- Job: rear body of a self-sealing coolant plug. It joins the valve housing to the hose and carries a turning sleeve. 5,000 a year.
- Datum: its front end, where the housing's flange bears, tightened to 15 N m.
- Housing: M22 x 1 male thread to 10 mm behind the datum, then a plain 20 mm pilot from 11 to 18.5 mm. A 20 x 1.8 mm O-ring must seal on the pilot ahead of its lead-in, which starts at 17 mm.
- Sleeve: lip of 26 mm bore, 8.5 mm long, 30 mm across at the rear. It turns freely with 0.1 to 0.4 mm end play.
- Valve skirt: 17.85 mm outside, 16 mm bore. Stop it at 28 mm.
- Spring: 15.5 mm outside, 12.5 mm inside, seated at 38.5 mm, up to 53 N.
- Hose: M27 x 1.5 nut, wire-locked, 74 degree flared seat, 16 mm bore.
- Glycol and water at 20 bar, walls good for 60; salt air. Length up to 55 mm.

One axis carries every interface, so this is a turned piece in 6061-T6 bar, hard anodised against salt and sleeve wear. Cone and outer thread are cut in one chucking to keep them true.

The spigot is 25.85 mm across and 8.8 mm long to the collar, which leaves the lip 0.3 mm of end play. Its wall over the M22 thread is 1.9 mm, but it stays dry: the O-ring groove lies behind it, at 13.5 to 16 mm. That groove is 22.9 mm across and squeezes the 1.8 mm cord to 1.45 mm.

A 27 mm hexagon takes a standard spanner. Over the groove its flats leave 2.05 mm, or 34 MPa at 60 bar. A 1.2 mm hole across one corner takes the lock wire.

Inside, an 18.5 mm bore clears the skirt and ends in a ledge at 28 mm that stops it. The spring drops into a 16 mm pocket, and a 12.5 mm throat matches its inside.

The model, in OpenSCAD:

```openscad
// Tail shell.

$fn = 96;

EDGE = 0.3;  // edge break
SLEEVE_L = 53.5;
LIP_BORE = 26;
LIP_X = 45;
END_PLAY = 0.15;  // at each side of the lip
FLANGE_END = 29;
JOINT_D = 22;
RELIEF_W = 2.5;
PILOT_D = 20;
PLAY = 0.15;  // on running diameters, about half of it left after coating
GROOVE_W = 2.5;
STEP_X = 20.5;
POPPET_L = 38;
STROKE = 19;
TAIL_X = LIP_X - END_PLAY;
TAIL_L = 44.2;
SPIGOT_D = LIP_BORE - PLAY;
COLLAR_X = SLEEVE_L + END_PLAY - TAIL_X;
COLLAR_D = 30;
HEX_AF = 27;
HEX_X = 10.5;
HEX_END = 19.4;
NECK_D = 24.7;
NECK_X = 21.6;
NECK_END = 25.5;
THREAD_D = 27;
THREAD_END = 38;
FLARE_ANGLE = 37;
TIP_D = 17;
PORT_D = 16;
WIRE_D = 1.2;
WIRE_X = 18.4;
WIRE_R = 13.8;
NUT_L = 10;
NUT_RELIEF_D = 22.4;
LAND_D = 20.2;
GLAND_X = 13.5;
GLAND_D = 22.9;
LAND_END = 19;
CLEAR_D = 18.5;  // room for the pilot and for the skirt
FLOOR_X = POPPET_L + STROKE - FLANGE_END;
THROAT_D = 12.5;
THROAT_L = 1;
PORT_L = 4;
POCKET_D = 16;
SPRING_L = 47;
SPRING_SEAT = STEP_X + SPRING_L - FLANGE_END;

// Length of a cone between two diameters, at an angle to the axis.
function run(d0, d1, angle) = abs(d1 - d0) / 2 / tan(angle);

// Outlines, as [x, diameter]
FLARE_X = TAIL_L - run(NECK_D, TIP_D, FLARE_ANGLE);
THREAD_RUN = run(NECK_D, THREAD_D, 45);
TAIL_FRONT = [
    [0, SPIGOT_D - 2 * EDGE], [EDGE, SPIGOT_D],
    [COLLAR_X, SPIGOT_D], [COLLAR_X, COLLAR_D]
];
TAIL_REAR = [
    [HEX_END, COLLAR_D], [NECK_X, NECK_D],
    [NECK_END, NECK_D], [NECK_END + THREAD_RUN, THREAD_D],
    [THREAD_END - THREAD_RUN, THREAD_D], [THREAD_END, NECK_D],
    [FLARE_X, NECK_D], [TAIL_L, TIP_D]
];
TAIL_NUT = [[0, JOINT_D], [NUT_L + RELIEF_W, JOINT_D]];
TAIL_IN = [
    [NUT_L + RELIEF_W, LAND_D], [LAND_END, LAND_D],
    [LAND_END + run(LAND_D, CLEAR_D, 45), CLEAR_D], [FLOOR_X, CLEAR_D],
    [FLOOR_X, POCKET_D + 2 * EDGE], [FLOOR_X + EDGE, POCKET_D],
    [SPRING_SEAT, POCKET_D], [SPRING_SEAT, THROAT_D]
];
TAIL_PORT = [
    [SPRING_SEAT + THROAT_L, THROAT_D],
    [TAIL_L - PORT_L, PORT_D], [TAIL_L, PORT_D]
];

// The half section between two outlines, radius along x and length along y.
module section(outside, inside) {
    back = [for (i = [len(outside) - 1 : -1 : 0]) outside[i]];
    polygon([for (p = concat(inside, back)) [p[1] / 2, p[0]]]);
}

// The room of a square groove between two diameters, in the half section.
module groove(x, width, d0, d1) {
    translate([d0 / 2, x])
        square([(d1 - d0) / 2, width]);
}

// What is milled off a round of diameter over, to leave a hexagon.
module hexagon(x, end, across, over) {
    translate([x, 0, 0])
        rotate([0, 90, 0])
            linear_extrude(height = end - x)
                difference() {
                    circle(r = over);
                    circle(d = across / cos(30), $fn = 6);
                }
}

// lock-wire hole across one corner
module wire_hole() {
    translate([WIRE_X, 0, WIRE_R])
        rotate([90, 0, 0])
            cylinder(h = COLLAR_D, d = WIRE_D, center = true);
}

difference() {
    rotate([0, 90, 0])
        rotate_extrude()
            difference() {
                section(concat(TAIL_FRONT, TAIL_REAR), concat(TAIL_NUT, TAIL_IN, TAIL_PORT));
                groove(NUT_L, RELIEF_W, LAND_D, NUT_RELIEF_D);
                groove(GLAND_X, GROOVE_W, PILOT_D, GLAND_D);
            }
    hexagon(HEX_X, NECK_X, HEX_AF, COLLAR_D);
    wire_hole();
}
```
